Behind each socket of a duplex outlet, a tray guides two child-safety sliders and keeps the live contacts in place; 4,000,000 a year. Datum is the socket's centre, with heights from the separator block it stands on, in mm. That block is 21.4 wide, with wells 6.5 wide and 9.1 long at X ±6.35 and a 2.0 peg on the centre up to 2.7; a strap 6 wide and 1.2 thick crosses it along Y, and the cover closes at 7.5. Blades pass at X ±6.35 through slots up to 8.7 long. The sliders together fill 21.4 x 10.7 x 4.4 and run along X, pushed apart by a 4.0 spring on the centreline; a gate stub 1.2 wide under each, beyond Y ±4.2, travels between X -2 and 2. Contact rails, 0.6 thick, have top edges at -4.4, X ±8.75, beside jaws 6.4 wide, and each is pulled upwards with 33.5 N.

The plug's pull decides the material: the tray must pass it to the cover without creeping, so I mould it in glass-filled flame-retardant PBT.

Its pocket is 21.4 x 11.0 mm inside and 4.6 mm high, which gives the sliders 0.15 mm at each side and makes the end walls their stops. The walls reach the cover, and feet at the outer edges stand on the block, so the tray cannot lift.

Four fingers go down to the rails, one on each side of each jaw. Two of them share 33.5 N on a section of about 1.1 mm² each, or 15 MPa on average. The rail presses 0.3 mm outside the finger's middle, and this bending adds 22 MPa, so the outer face sees about 37 MPa. That is well below the 100 MPa or more at which such a PBT breaks.

Lips between strap and wells reach 1.6 mm below the block's top and put plastic between earthed steel and live jaw. The floor has two blade slots of 2.1 x 8.8 mm, a 2.15 mm hole for the peg and two clearance slots for the gate stubs. A pair of low walls 4.3 mm apart keeps the spring on line.

CAD program (CadQuery, mm):

```python
"""Shutter tray. Guides and stops two sliders behind a pair of slots

Z counts from the back of the outlet's housing: the top of the separator block, the brief's zero, is at Z 29 (STRAP_Z).
"""

import cadquery as cq

DRAFT = 0.5
SIDES = (1, -1)  # hot, neutral
SHOULDER_Z = 30.2
CEILING_Z = 36.5
SLOT_X = 6.35
SLOT_W = 2.1
BLOCK_X = 10.7
STRAP_T = 1.2
STRAP_Z = SHOULDER_Z - STRAP_T
PEG_D = 2
RAIL_X = 8.75
RAIL_TOP = 24.6
JAW_W = 6.4
RAIL_END = 4.4
TRAY_Z, TRAY_X, TRAY_Y = 31.9, 10.7, 5.5  # floor and half sizes inside
SHUTTER_STROKE = 2.8
GATE_W, GATE_Y = 1.2, 4.2  # the gate under a slider's bar

under = cq.Workplane("XY", origin=(0, 0, TRAY_Z - 1))
floor = cq.Workplane("XY", origin=(0, 0, TRAY_Z))
ceiling = cq.Workplane("XY", origin=(0, 0, CEILING_Z))
strap = cq.Workplane("XY", origin=(0, 0, STRAP_Z))

tray = under.rect(2 * (TRAY_X + 1), 2 * (TRAY_Y + 0.85)).extrude(CEILING_Z - TRAY_Z + 1, taper=DRAFT)
well = ceiling.rect(2 * (TRAY_X + 0.04), 2 * (TRAY_Y + 0.04)).extrude(TRAY_Z - CEILING_Z, taper=DRAFT)
peg_hole = under.circle((PEG_D + 0.15) / 2).extrude(1)
slots = under.pushPoints([(s * SLOT_X, 0) for s in SIDES]).rect(SLOT_W, 2 * 4.4).extrude(1)
tray = tray.cut(well).cut(peg_hole).cut(slots)

# guides the spring
guides = floor.pushPoints([(0, s * 2.65) for s in SIDES]).rect(2, 1).extrude(2.8)
tray = tray.union(guides)

# the vestige of the slider's gate runs free in it
run_in, run_out = GATE_Y - 0.3, TRAY_Y + 0.04
runs = (
    ceiling.pushPoints([(0, s * (run_in + run_out) / 2) for s in SIDES])
    .rect(SHUTTER_STROKE + GATE_W + 2 * 0.6, run_out - run_in)
    .extrude(TRAY_Z - 1 - CEILING_Z, taper=DRAFT)
)
tray = tray.cut(runs)

# foot
feet = (
    under.pushPoints([(s * (BLOCK_X - 0.5), 0) for s in SIDES])
    .rect(1, 2 * RAIL_END)
    .extrude(STRAP_Z - TRAY_Z + 1)
)

# dips into the well, and parts the jaw from the strap
ribs = (
    under.pushPoints([(s * (3.2 + 4.1) / 2, 0) for s in SIDES])
    .rect(4.1 - 3.2, 2 * RAIL_END)
    .extrude(STRAP_Z - 1.6 - TRAY_Z + 1, taper=DRAFT)
)
tray = tray.union(feet).union(ribs)

# fingers that hold the rail down on both sides of its jaw, against the plug's pull
finger_in = JAW_W / 2 + 0.2
finger_y, finger_w = (finger_in + RAIL_END) / 2, RAIL_END - finger_in
tip_x = RAIL_X + 0.35
fingers = (
    under.pushPoints([(s * (7.8 + 9.8) / 2, e * finger_y) for s in SIDES for e in SIDES])
    .rect(9.8 - 7.8, finger_w)
    .extrude(STRAP_Z - TRAY_Z + 1)
)
tips = (
    strap.pushPoints([(s * (7.8 + tip_x) / 2, e * finger_y) for s in SIDES for e in SIDES])
    .rect(tip_x - 7.8, finger_w)
    .extrude(RAIL_TOP - STRAP_Z, taper=DRAFT)
)

result = tray.union(fingers).union(tips)
```
